A spring balancer holds up a robot's lower arm by pulling on a pin in it. Please design the eye that joins the balancer's rod to that pin.

Take the pin's axis as datum. On the pin sits a spherical roller bearing, 40 × 80 × 23 mm, midway between two ears 52 mm apart. Between the ears, the arm's round hub comes within 55 mm of the pin's axis. A lip seal closes each side of it: 50 × 80 × 8 on one, 50 × 68 × 8 on the other. The rod is 70 mm thick. Its shoulder lies 82 mm from the pin's axis, and an M30 × 1.5 stud stands 34 mm out of it towards the pin.

The pull rises from 22 to 40 kN each time the arm goes forward, while the eye turns by about 104° on the pin. The bearing needs grease in service; its outer ring has a groove and holes for it. The robot works among coolant and weld spatter. Yearly need: 1,500.

The pull comes with every stroke, so fatigue decides, and I choose 42CrMo4. Sand casting gives the ring, neck and nipple boss in one piece; only the seats, end face and holes are machined.

The eye is 46 mm wide, which leaves 3 mm to each ear. The bearing and the larger seal share one 80 mm bore from one side. The 68 mm seat of the smaller seal leaves a 6 mm shoulder behind the bearing, so no retaining ring is needed.

An outside radius of 52 mm leaves 3 mm to the arm's hub, and 12 mm round the bearing. Across the ring that is 1,240 mm² in all, or 32 MPa on average at 40 kN; bending of the ring comes on top.

The neck narrows to 55 mm, and its rounded end is faced flat for the rod's shoulder, 52.5 mm wide. Its thread is 37 mm deep. The tap drill stops 2 mm short of the bearing's bore, so its depth must be held and its end must be flat: a twist drill's point, 8.6 mm long, would break through. A grease nipple sits at 45°, clear of the neck, with a 4 mm hole to the bearing's groove. It must point up: below the rod it would strike the arm's hub with the arm fully forward.

The model, in build123d:

```python
"""Rod eye."""

import math
from collections import namedtuple
from build123d import *
from build123d.topology import SkipClean

SHOULDER_X, SHOULDER_Z = -350, 780  # axis 2, about which the lower arm swings
STOCK = 3  # on the faces of castings that are machined
CUTTER_BODY = 30  # a cutter clears so much more above the stock
LEAD = 1  # lead-in chamfer of seats and spigots
BEDDED = 0.03  # interference of a bearing's cup or a bush in its seat, N7
OIL_WAY, GREASE_WAY = 10, 4  # drilled passages
PITCH = {3: 0.5, 4: 0.7, 5: 0.8, 6: 1, 8: 1.25, 10: 1.5, 12: 1.75, 16: 2}  # ISO metric coarse
DRILL_POINT = 118
Bearing = namedtuple("Bearing", "bore od wide cup")  # cup: the width of the outer ring
EYE_BEARING = Bearing(40, 80, 23, 23)  # spherical roller bearing 22208
Ring = namedtuple("Ring", "bore od wide")  # lip seals to DIN 3760, and plain bushes
EYE_SEALS = Ring(50, 80, 8), Ring(50, 68, 8)
NIPPLE = (6, 5.5, 7, 3, 6.5)  # DIN 71412 A: thread and its length, hexagon and its height, head
DECK_Z = 400
TRUNNION_X, BALANCER_Y, TRUNNION_Z = 345, 190, 677
CRANK = 240  # axis 2 to the eye pin
BALANCER_LINE = math.atan2(SHOULDER_Z - TRUNNION_Z, TRUNNION_X - SHOULDER_X)
BALANCER_SPAN = math.hypot(SHOULDER_Z - TRUNNION_Z, TRUNNION_X - SHOULDER_X)
EYE_AT = CRANK - BALANCER_SPAN
TRUNNION_Y, CRADLE_GAP, CRADLE_ARM = 202, 8, 30
CRADLE_SIDE = [(TRUNNION_X, TRUNNION_Z, 64), (264, 560, 30), (250, DECK_Z + 16, 19), (335, DECK_Z + 16, 19)]
ROD_THREAD = (30, 1.5)
ROD_STUD = 34
EYE_R, EYE_W, EYE_NECK = 52, 46, (82, 56)
EYE_NIPPLE = (62, -45)  # radius and angle
WAYS = {"+X": (1, 0, 0), "-X": (-1, 0, 0), "+Y": (0, 1, 0), "-Y": (0, -1, 0), "+Z": (0, 0, 1), "-Z": (0, 0, -1)}
ACROSS = {"X": Plane.YZ, "Y": Plane.XZ, "Z": Plane.XY}
CUT = Mode.SUBTRACT
HOME = Location()


def at(x=0, y=0, z=0, up="+Z", turn=0):
    """A place whose z points the way named."""
    return Plane((x, y, z), (0, 1, 0) if up[1] == "X" else (1, 0, 0), WAYS[up]).location * Rot(0, 0, turn)


def corners(w, h, x=0, y=0):
    return [(x + i * w / 2, y + j * h / 2) for i, j in ((-1, -1), (1, -1), (1, 1), (-1, 1))]


def cornered(points):
    """The edges of a polygon. A third number rounds that corner, or chamfers it if it is negative."""
    points = [p for p, following in zip(points, [*points[1:], points[0]]) if p[:2] != following[:2]]
    edges, ends = [], []
    for before, point, after in zip([points[-1], *points], points, [*points[1:], points[0]]):
        p, size = Vector(*point[:2]), point[2] if len(point) > 2 else 0
        a, b = (Vector(*before[:2]) - p).normalized(), (Vector(*after[:2]) - p).normalized()
        half = math.acos(max(-1, min(1, a.dot(b)))) / 2
        back = size / math.tan(half) if size > 0 else -size
        ends.append((p + a * back, p + (a + b).normalized() * (size / math.sin(half) - size) if size > 0 else None, p + b * back))
    for (start, middle, end), following in zip(ends, [*ends[1:], ends[0]]):
        if middle is not None:
            edges.append(Edge.make_three_point_arc(start, middle, end))
        elif (end - start).length > 1e-6:
            edges.append(Edge.make_line(start, end))
        if (following[0] - end).length > 1e-6:
            edges.append(Edge.make_line(end, following[0]))
    return edges


def outline(points):
    return Face(Wire(cornered(points)))


def oblong(w, h, r=0, x=0, y=0):
    return outline([(*p, r) for p in corners(w, h, x, y)])


def disc(d, x=0, y=0):
    return Face(Wire.make_circle(d / 2, Plane((x, y, 0))))


def belt(circles, inset=0):
    """The outline of a belt laid anticlockwise round circles (x, y, r); a negative r is a hollow."""
    circles, runs, edges = [(Vector(x, y), r - inset) for x, y, r in circles], [], []
    for (a, ra), (b, rb) in zip(circles, [*circles[1:], circles[0]]):
        runs.append(math.atan2((b - a).Y, (b - a).X) - math.acos((ra - rb) / (b - a).length))
    on = lambda k, angle: circles[k][0] + Vector(math.cos(angle), math.sin(angle)) * circles[k][1]
    for k, (come, go) in enumerate(zip([runs[-1], *runs], runs)):
        sweep = (go - come) % math.tau if circles[k][1] > 0 else -((come - go) % math.tau)
        count = 2 if sweep > math.pi else 1
        edges += [Edge.make_three_point_arc(*(on(k, come + sweep * (n + t) / count) for t in (0, 0.5, 1))) for n in range(count)]
        edges.append(Edge.make_line(on(k, go), on((k + 1) % len(circles), go)))
    return Face(Wire(edges))


def laid(face, axis, level):
    """An outline laid across an axis. Its coordinates are (y, z) across X, (x, z) across Y and (x, y) across Z."""
    return face.moved(Pos(Vector(WAYS["+" + axis]) * level) * ACROSS[axis].location)


def slab(face, axis, a, b, mode=Mode.ADD, places=(HOME,)):
    """Extrudes an outline along an axis, from a to b."""
    extrude([laid(face, axis, a).moved(place) for place in places], b - a, dir=places[0].z_axis.direction if axis == "Z" else WAYS["+" + axis], mode=mode, clean=False)


def spun(profile, place=HOME, mode=Mode.ADD):
    """Revolves a profile of (radius, height) about the z axis of a place."""
    revolve(outline(profile).moved(place * Plane.XZ.location), place.z_axis, mode=mode, clean=False)


def tube_of(od, bore, a, b):
    return [(bore / 2, a), (od / 2, a), (od / 2, b), (bore / 2, b)]


def bored(points, d, a, b, mode=CUT):
    """Cylinders along z, from a to b."""
    with Locations(*[(x, y, (a + b) / 2) for x, y in points]):
        Cylinder(d / 2, abs(b - a), mode=mode)


Seat = namedtuple("Seat", "place d depth inner lead above", defaults=(0, None, 0, STOCK + 1))  # a round face, recess or bore; inner: the hole that is there already
Flat = namedtuple("Flat", "place w h cutter above open_middle", defaults=(20, STOCK + 1, False))  # a flat, with the cutter's radius in its corners
Groove = namedtuple("Groove", "place od wide depth")  # for an O-ring in a face
Rim = namedtuple("Rim", "place outline wide")  # a joint face along the edge of an outline
Holes = namedtuple("Holes", "place points d depth pitch reamed sunk above twist", defaults=(0, False, 0, 0, False))  # pitch: tapped; sunk: a counterbore's diameter; twist: by a twist drill, whatever its size


def tap_drill(holes):
    """Diameter and depth of the drilled hole."""
    if holes.pitch:
        return round(holes.d - holes.pitch + 0.001, 1), holes.depth + math.ceil(2 * holes.pitch)
    return (holes.d - 0.2, holes.depth + 0.5) if holes.reamed else (holes.d, holes.depth)


def point_length(d, twist=False):
    return d / 2 / math.tan(math.radians(DRILL_POINT / 2)) if twist or d <= 25 else 0  # the mill's larger drills are flat


def machined(features):
    """Cuts seats, flats, grooves, rims and holes out of the part that is being built."""
    for f in features:
        if isinstance(f, Flat):
            slab(oblong(f.w, f.h, f.cutter / 2), "Z", 0, f.above + CUTTER_BODY, CUT, [f.place])
        elif isinstance(f, Groove):
            spun(tube_of(f.od, f.od - 2 * f.wide, -f.depth, 1), f.place, CUT)
        elif isinstance(f, Rim):
            slab(Face(f.outline.outer_wire().offset_2d(6)), "Z", 0, STOCK + 1, CUT, [f.place])
        elif isinstance(f, Seat):
            r = f.d / 2
            mouth = [(r, -f.lead), (r + f.lead, 0), (0, 0)] if f.lead else [(r, f.above + CUTTER_BODY), (0, f.above + CUTTER_BODY)]
            spun([(0, -f.depth), (r, -f.depth), *mouth], f.place, CUT)
        else:
            core, deep = tap_drill(f)
            tip = [(0, -deep - point_length(core, f.twist)), (core / 2, -deep), *([(core / 2, -f.depth), (f.d / 2, -f.depth)] if core < f.d else [])]
            top = [(f.d / 2, 0), (f.sunk / 2, 0), (f.sunk / 2, f.above)] if f.sunk else [(f.d / 2, f.above)]
            tool = Solid.revolve(outline([*tip, *top, (0, f.above)]).moved(Plane.XZ.location), 360, Axis.Z)
            with Locations(*[f.place * Pos(x, y) for x, y in f.points]):
                add(tool, mode=CUT, clean=False)


def stud_holes(places, piece, m, depth, pitch=None, above=0):
    return [Holes(piece.inverse() * place, [(0, 0)], m, depth, pitch or PITCH[m], above=above) for place in places]


def passages(places, piece, depth, d=OIL_WAY):
    return [Holes(piece.inverse() * place, [(0, 0)], d, depth) for place in places]


def nipple_holes(place, piece, depth):
    return stud_holes([place], piece, NIPPLE[0], 8) + passages([place], piece, depth, GREASE_WAY)


BALANCER_AT = Pos(TRUNNION_X, BALANCER_Y, TRUNNION_Z) * Rot(0, 90 + math.degrees(BALANCER_LINE), 0)
CRADLE_AT = Pos(TRUNNION_X, BALANCER_Y, TRUNNION_Z)
CRADLE_Y = TRUNNION_Y + CRADLE_GAP + CRADLE_ARM
EYE_PLACE = BALANCER_AT * Pos(0, 0, EYE_AT) * at(up="+Y", turn=-90)
NIPPLES = [*[CRADLE_AT * Pos(0, side * (CRADLE_Y - CRADLE_ARM / 2), CRADLE_SIDE[0][2] + 2) for side in (-1, 1)], EYE_PLACE * Rot(0, 0, EYE_NIPPLE[1]) * at(EYE_NIPPLE[0], 0, 0, "+X")]
ROD_FRONT = round(EYE_AT + EYE_NECK[0], 1)
EYE_LENGTH = ROD_FRONT - EYE_AT


def rod_eye_casting():
    with BuildPart() as eye:
        slab(belt([(0, 0, EYE_R), (EYE_LENGTH + STOCK - 8, -EYE_NECK[1] / 2 + 8, 8), (EYE_LENGTH + STOCK - 8, EYE_NECK[1] / 2 - 8, 8)]), "Z", -EYE_W / 2, EYE_W / 2)
        slab(disc(16), "Z", -14, 0, places=[EYE_PLACE.inverse() * NIPPLES[2]])
        bored([(0, 0)], EYE_SEALS[1].od - 2 * STOCK, -EYE_W, EYE_W)
    return eye.part


def rod_eye_machining():
    end = at(EYE_LENGTH, 0, 0, "+X")
    return {"bearing seat": [Seat(Pos(0, 0, EYE_W / 2), EYE_BEARING.od - BEDDED, (EYE_W + EYE_BEARING.wide) / 2, EYE_SEALS[1].od - 2 * STOCK, LEAD),
                             Seat(Pos(0, 0, -EYE_BEARING.wide / 2), EYE_SEALS[1].od, (EYE_W - EYE_BEARING.wide) / 2 + 1, lead=LEAD / 2)],
            "rod seat": [Flat(end, 110, 70), Holes(end, [(0, 0)], ROD_THREAD[0], ROD_STUD + 3, ROD_THREAD[1])],
            "grease way": nipple_holes(NIPPLES[2], EYE_PLACE, EYE_NIPPLE[0] - EYE_BEARING.od / 2 + 2)}


casting = rod_eye_casting()
features = rod_eye_machining()

with BuildPart() as piece, SkipClean():
    add(casting)
    machined(feature for group in features.values() for feature in group)

result = piece.part
```
